A ten-way ribbon cable enters a forearm housing, and a 30 N snag on it must not reach its plug. This part presses the ribbon into a rubber strip.

Take as datum the point midway between the tops of two posts. The posts are 6 mm across, 25 mm apart, and take 2.2 mm tapping screws with heads 1.8 mm high. Between them lies the rubber, 18 mm long and 4 mm wide, its top 0.3 mm below the datum. The ribbon is 0.9 mm thick and 12.7 mm wide. Squeezed that far, it pushes back with about 35 N.

Room: 34 × 11 mm in plan, and 5.2 mm up to the housing's lid, screw heads included. The ribbon should stay visible. Dry indoor use; 25 a year.

The posts set the squeeze: 0.9 − 0.3 = 0.6 mm. The bar only has to stay straight between its screws.

It is a plain plate of 33 × 10 × 3 mm, laser-cut from clear acrylic so that the ribbon can be seen. If all 35 N pressed at the middle, the moment would be 35 × 25 / 4 = 219 N·mm. On a section modulus of 10 × 3² / 6 = 15 mm³ that is 15 MPa, against some 70 MPa that cast acrylic bears. The middle would bow by about 0.17 mm, so the ribbon's middle ways are held a little less firmly than the outer ones.

With the screw heads it stands 4.8 mm high, 0.4 mm under the lid. The holes are 2.6 mm for the 2.2 mm screws, and the plate has 0.5 mm of play all round.

The model, in OpenSCAD:

```openscad
// Clamp bar.

$fn = 96;

LID_T = 3;
LID_CORNER = 1.5;
BAR_L = 33;
BAR_W = 10;
BAR_SCREW_PITCH = 25;
BAR_HOLE = 2.6;

module rounded_rectangle(length, width, corner) {
    offset(r = corner)
        square([length - 2 * corner, width - 2 * corner], center = true);
}

linear_extrude(height = LID_T)
    difference() {
        rounded_rectangle(BAR_W, BAR_L, LID_CORNER);
        for (side = [-1, 1])
            translate([0, side * BAR_SCREW_PITCH / 2])
                circle(d = BAR_HOLE);
    }
```
